Two folding blades have to be joined to a motor. The motor's top face is the datum: it has a centring spigot, 15.96 mm in diameter and 4 mm high, and four M4 threads at the corners of a 20 by 30 mm rectangle. The blades pivot 38 mm to either side of the axis, in line with the 30 mm side, with their mid-plane 19 mm above the face. Each blade's eye is 28 mm across and 14 mm thick over its bushes, and turns on a shoulder screw, 8 x 25 mm with an M6 thread 11 mm long. The eye runs on into a straight shank, 28 mm wide and 12 mm thick, which ends 20 mm from the pivot. The motor's top face is 50 mm across; under the pivots the motor lies at least 3.5 mm lower. The blades must fold to 93 degrees from straight out, either way, and stop there.

At 4,030 rpm each 105 g blade pulls outwards with about 3.5 kN and the motor gives up to 12 N m. Each blade also lifts 104 N, centred about 0.3 m beyond its pivot. Half of the hubs hang upside down, so that their blades lift toward the motor. Outdoor use. 720 a year.

The pull of the blades sets the form: a straight bar with a fork at each end, milled from 7075-T6. It is 32 mm wide, 34 mm high and 108 mm long.

Each fork is 14.3 mm high, which gives the bushes 0.3 mm of play. The upper cheek is 7.85 mm thick and the lower 11.85 mm, since the lower one also holds the M6 thread. The thread's last 2 mm stand out below the hub, where the motor leaves 3.5 mm. Half the pull on the upper cheek's net section, 7.85 × 24 mm, is only about 9 MPa. On a hub that hangs upside down the lift adds to it: 104 N × 0.3 m, over the 20 mm between the screw's bearings in the two cheeks, is 1.6 kN more. That makes about 18 MPa, which is still little for 7075-T6. The web between the forks begins 23.1 mm from the axis, where the blade's straight shank meets it at 93 degrees, so the stop needs no extra piece.

The four M4 heads sit in wells on a seat 22 mm up. Above that level the middle is waisted to 20 mm to save weight. A 16 mm recess centres the hub on the spigot. Outline, forks and pivot bores are cut in one set-up. The recess is on the underside and needs a second one, in which the hub must be located on pins in its two pivot bores: this keeps both blades at equal radius.

The part in build123d (millimetres):

```python
"""Propeller hub."""

import math
from collections import namedtuple
from build123d import *

EDGE = 0.5  # lead-in chamfers
CLEAR = {3: 3.4, 4: 4.5, 5: 5.5, 6: 6.6, 8: 9}
BELL_TOP = 71
SPIGOT_D = 16
SPIGOT_H = 4
BLADE_Z = 90
BLADE_PIVOT = 38
BLADE_STOW = 3
ROOT_D = 28
ROOT_T = 12
PIN_D, PIN_L = 8, 25  # ISO 7379 shoulder screw 8 x 25
EYE_WALL = 1
BLADE_PLAY = 0.3
HUB_W, HUB_H, HUB_WAIST, HUB_WAIST_R, HUB_WELL_D, HUB_WELL_Y, FORK_LEAD = 32, 34, 20, 34, 8, 8, 0.4
FORK_W = ROOT_T + 2 * EYE_WALL + BLADE_PLAY
FORK_Z = BLADE_Z - BELL_TOP - FORK_W / 2
HUB_WEB = BLADE_PIVOT - (ROOT_D / 2 + HUB_W / 2 * math.sin(math.radians(BLADE_STOW))) / math.cos(math.radians(BLADE_STOW))  # stops the shank
HUB_SCREWS, HUB_SCREW_SEAT = [(x, y) for x in (-10, 10) for y in (-15, 15)], 22
Drilled = namedtuple("Drilled", "at along d depth tap tap_depth ream sink", defaults=(0, 0, 0, 0))
LOW = (Align.CENTER, Align.CENTER, Align.MIN)


def drill(holes):
    """Cuts drilled, tapped and reamed holes, with the drill's point, into the part being built."""
    cutters = []
    for hole in holes:
        mouth, length = (hole.tap, hole.tap_depth) if hole.tap else (hole.ream, hole.depth)
        side = [(mouth, 0), (mouth, length), (hole.d, length)] if mouth else [(hole.d, 0)]
        if hole.sink:
            side[:1] = [(hole.sink, 0), (side[0][0], (hole.sink - side[0][0]) / 2)]
        section = half_section(list(dict.fromkeys([(0, 0), *side, (hole.d, hole.depth), (0, hole.depth + 0.3 * hole.d)])))
        cutters.append(Plane(hole.at, z_dir=hole.along) * revolve(section, Axis.Z, mode=Mode.PRIVATE))
    add(cutters, mode=Mode.SUBTRACT)


def half_section(points, axis=Axis.Z):
    """The face that is revolved, from (diameter, station) points; a third value is the radius of an arc that ends there."""
    with BuildSketch(Plane.XZ if axis == Axis.Z else Plane.YX) as section:
        with BuildLine():
            for a, b in zip(points, points[1:] + points[:1]):
                if len(b) == 3:
                    RadiusArc((a[0] / 2, a[1]), (b[0] / 2, b[1]), b[2])
                else:
                    Line((a[0] / 2, a[1]), (b[0] / 2, b[1]))
        make_face()
    return section.sketch


HUB_WINDOWS = [Drilled((-HUB_W / 2, y, 14), (1, 0, 0), 6, HUB_W + 1) for y in (-7.5, 7.5)]
HUB_WELLS = HUB_SCREWS + [(0, HUB_WELL_Y), (0, -HUB_WELL_Y)]

with BuildPart() as hub:
    with BuildSketch():
        SlotCenterToCenter(2 * BLADE_PIVOT, HUB_W, rotation=90)
    extrude(amount=HUB_H)
    for side in (1, -1):
        with Locations((0, side * (HUB_WEB + HUB_W / 2), FORK_Z)):
            Box(HUB_W, HUB_W, FORK_W, align=LOW, mode=Mode.SUBTRACT)
        lead_in = [(HUB_W - 2 * FORK_LEAD, FORK_Z), (HUB_W + 2 * FORK_LEAD, FORK_Z - 2 * FORK_LEAD), (HUB_W + 2 * FORK_LEAD, FORK_Z + FORK_W + 2 * FORK_LEAD), (HUB_W - 2 * FORK_LEAD, FORK_Z + FORK_W)]
        end = Pos(0, side * BLADE_PIVOT) * Rot(0, 0, 90 - 90 * side)
        revolve(end * half_section(lead_in), Axis(end.position, (0, 0, 1)), 180, mode=Mode.SUBTRACT)
    with BuildSketch(Plane.XY.offset(HUB_SCREW_SEAT)):  # the waist, four wells for the screws' heads, and two more that save weight
        with GridLocations(HUB_WAIST + 2 * HUB_WAIST_R, 0, 2, 1):
            Circle(HUB_WAIST_R)
        with Locations(*HUB_WELLS):
            Circle(HUB_WELL_D / 2)
    extrude(amount=HUB_H, mode=Mode.SUBTRACT)
    with Locations(Plane.XY.offset(HUB_H)):
        with Locations((0, BLADE_PIVOT), (0, -BLADE_PIVOT)):
            CounterBoreHole(3, PIN_D / 2, PIN_L)  # M6 under the shoulder
            CounterSinkHole(3, PIN_D / 2 + EDGE, counter_sink_angle=90)
        with Locations(*HUB_SCREWS):
            Hole(CLEAR[4] / 2)
    revolve(half_section([(0, 0), (SPIGOT_D + 2 * EDGE, 0), (SPIGOT_D, EDGE), (SPIGOT_D, SPIGOT_H + EDGE), (0, SPIGOT_H + EDGE)]), Axis.Z, mode=Mode.SUBTRACT)
    drill(HUB_WINDOWS)

result = hub.part
```
